Fixed blade rows in a turbomolecular pump are stacked on one another inside the casing. This ring holds two of them apart, round one row of the rotor. Heights are from the top face of the lower fixed row.

- Rotor blades: tips at radius 95 mm, heights 1 to 11 mm, 36,000 rpm. Keep 0.8 mm clear.
- Lower fixed row: two loose halves, rim 196.7 mm across and 7 mm high, to be clamped and kept centred.
- Ring under that row: a spigot 196.92 mm across, its top at −7 mm and its shoulder at −10 mm.
- Upper fixed row: rim 196.7 mm across, resting at 12 mm.
- Ring above: a skirt of 197 mm bore that comes down to 9.5 mm.
- Casing: 202 mm bore.
- Clamping force about 620 N, which must pass through the blade rims.
- Vacuum, 120 °C bake. It helps to contain a burst rotor.
- 400 a year.

The ring has to space, clamp and centre at once, so I give it a stepped section and turn it from 6061-T6 tube.

Its bore is 192 mm, which leaves 1 mm round the blade tips and a ledge on each rim: with the corners broken by 0.3 mm, 2.05 mm wide on the lower one and 1.86 mm on the upper. The body is 12 mm high between rims. Under 620 N the contact pressure on the narrower ledge is only 620 / 1,136 mm² = 0.55 MPa.

A skirt of 197 mm bore hangs 9.5 mm down. It holds the two loose halves together and laps the spigot below by 2.5 mm. It ends 0.5 mm above that ring's shoulder, so the force goes through the blade rims and not past them. On top a 196.92 mm step, 3 mm high, centres the next ring with 0.04 mm play a side.

The outside is 201.6 mm, so the ring slides into the casing with 0.2 mm a side. That makes the body 4.8 mm thick below its step, over most of the blades' height, which adds to the burst barrier.

CAD program (build123d, mm):

```python
"""Fifth spacer."""

from build123d import *

EDGE = 0.3  # broken corners of turned pieces
FIT = 0.04
HEIGHT = 320
INLET_T = 16
THROAT_D = 192
INLET_Z = HEIGHT - INLET_T
SHOULDER_Z = INLET_Z + 3
WAVE_BORE = 195.4
WAVE_ROOM = 2
STACK_PLAY = 0.5
BLADE_GAP = 1
FIRST_ROW_Z = 180
ROTOR_ROWS = [  # height, root radius, blades, angle, thickness
    (5, 76, 36, 20, 1), (5, 68, 36, 20, 1), (5, 68, 36, 20, 1), (5, 68, 36, 20, 1),
    (7, 66, 30, 28, 1.2), (10, 60, 22, 30, 1.2), (12, 52, 16, 35, 1.2), (18, 42, 12, 38, 1.6)]
PRESSED_ROW = (4, 64, 34, 20, 0.61)  # height, radius of the rotor's hub, blades, their angle, thickness
LOW_ROW, MIDDLE_ROW, HIGH_ROW = (7, 58, 30, 4), (9, 50, 22, 6), (11, 39, 20, 7)  # height, hub, blades, degrees between them
STATOR_ROWS = [PRESSED_ROW] * 4 + [LOW_ROW, MIDDLE_ROW, HIGH_ROW]
SPACER_D, STEP_D, STEP_H, STEP_LAP = 201.6, 197, 3, 2.5
ROW_Z = [FIRST_ROW_Z + sum(r[0] + s[0] + 2 * BLADE_GAP for r, s in zip(ROTOR_ROWS[:i], STATOR_ROWS)) for i in range(len(ROTOR_ROWS))]
STATOR_Z = [z + row[0] + BLADE_GAP for z, row in zip(ROW_Z, ROTOR_ROWS[:-1])]
SPACER_Z = [z + (row[4] if row is PRESSED_ROW else row[0]) for z, row in zip(STATOR_Z, STATOR_ROWS)]


def section(points, origin=0, edge=EDGE, seam=None):
    """Half section (radius, height) of a turned piece, anticlockwise, with its outer corners broken, except at the height of a seam."""
    out = []
    for a, b, c in zip(points[-1:] + points, points, points[1:] + points[:1]):
        back, on = Vector(a) - Vector(b), Vector(c) - Vector(b)
        outer = b[0] > 0 and b[1] != seam and on.cross(back).Z > 0 and abs(on.dot(back)) < 1e-6 and min(on.length, back.length) > 3 * edge
        out += [Vector(b) + way.normalized() * edge for way in (back, on)] if outer and edge else [Vector(b)]
    return [(round(p.X, 4), round(p.Y - origin, 4)) for p in out]


def spacer_section(i):
    """It stands on stator i; its skirt centres that stator's halves and nests on the step below. The topmost step seats the wave spring."""
    height = (STATOR_Z + [SHOULDER_Z - STACK_PLAY])[i + 1] - SPACER_Z[i]
    skirt = STATOR_Z[i] - STEP_LAP - SPACER_Z[i]
    r, step = (STEP_D / 2 - FIT, STEP_H) if i + 1 < len(STATOR_Z) else (WAVE_BORE / 2 - 0.2, WAVE_ROOM - STACK_PLAY)
    return section([
        (STEP_D / 2, skirt), (SPACER_D / 2, skirt), (SPACER_D / 2, height - step), (r, height - step),
        (r, height), (THROAT_D / 2, height), (THROAT_D / 2, 0), (STEP_D / 2, 0)])


points = spacer_section(4)

with BuildPart() as piece:
    with BuildSketch(Plane.XZ):
        Polygon(*points, align=None)
    revolve()

result = piece.part
```
